A forearm prosthesis reads the wearer's muscle with a small optical sensor, and this case holds it in a 34 mm long cloth pocket on the arm. Taking the centre of the case's inner face as datum, with y along the arm, it houses a 13 × 10 × 0.8 mm board (13 mm across the arm) whose photo sensor stands 1.7 mm high toward the skin. A clear sheet, 16 × 13 × 0.5 mm, is to lie over it on the inner face; foam pads of 15 × 7 mm sit at y = ±10.2 mm and carry a 16 × 28 mm reflector, and a 2 mm lead leaves toward the wrist at x = 4.3 mm. Only strap pressure loads the case, stray light must stay out, and 60 are needed a year.

The case has to be opaque, thin and flat on its inner face, so I print it in black ABS, lying on its back. The hollow then faces up and needs no support.

The outline copies the reflector, 16 × 28 mm with 2 mm corners, so that the foam pads press on equal faces. The hollow is 13.4 × 10.4 mm, which leaves the board 0.2 mm on each side. It is 2.6 mm deep: board and photo sensor take 2.5 mm, so the window lies almost on the sensor. Round the hollow the window rests on a 1.3 mm ledge, wide enough for glue. The floor behind the board is 1.3 mm too, which makes the case 3.9 mm thick.

A groove 2.2 mm wide and deep runs from the hollow out of the wrist end. The lead lies in it below the inner face, clear of the foam pad, and is potted there to take pulls.

CAD program (build123d, mm):

```python
"""Sensor case. z = 0 is the reflector's skin side, so the case's inner face lies at z = 5.5.
z runs away from the skin and y toward the elbow; the hollow opens toward -z, so turn the case over to print it."""

from build123d import *

SENSOR_W, SENSOR_L, SENSOR_BOX, SENSOR_WALL, SENSOR_DEPTH = 16, 28, 13, 1.3, 2.6
WINDOW_T = 0.5
SPACER = (15, 7, 5)
SENSOR_RIM = WINDOW_T + SPACER[2]
SENSOR_FLOOR = SENSOR_RIM + SENSOR_DEPTH
LEAD_D, LEAD_X, LEAD_Z = 2, 4.3, SENSOR_RIM + 1.1
SENSOR_TOP = SENSOR_FLOOR + SENSOR_WALL


def outline(points, radius=0):
    """A flat face through the points, its corners rounded."""
    with BuildSketch() as face:
        area = sum(a[0] * b[1] - a[1] * b[0] for a, b in zip(points, [*points[1:], points[0]]))
        Polygon(*(points if area > 0 else points[::-1]), align=None)
        if radius:
            fillet(face.vertices(), radius)
    return face.sketch


def block(x, y, z, mode=Mode.ADD, radius=0):
    """A box feature between two x, two y and two z, its edges along x rounded."""
    face = outline([(y[0], z[0]), (y[1], z[0]), (y[1], z[1]), (y[0], z[1])], radius)
    extrude(Plane.YZ.offset(x[0]) * face, x[1] - x[0], mode=mode)


def span(size, middle=0):
    return middle - size / 2, middle + size / 2


def plate(x, y, thickness, radius):
    with BuildPart() as piece:
        with BuildSketch():
            RectangleRounded(x, y, radius)
        extrude(amount=thickness)
    return piece.part


with BuildPart() as case:
    with Locations((0, 0, SENSOR_RIM)):
        add(plate(SENSOR_W, SENSOR_L, SENSOR_TOP - SENSOR_RIM, 2))
    block(span(SENSOR_W - 2 * SENSOR_WALL), span(SENSOR_BOX - 2 * SENSOR_WALL), (0, SENSOR_FLOOR), Mode.SUBTRACT)
    block(span(LEAD_D + 0.2, LEAD_X), (-SENSOR_L, 0), (0, LEAD_Z + LEAD_D / 2 + 0.1), Mode.SUBTRACT)  # the lead is potted in here

result = case.part
```
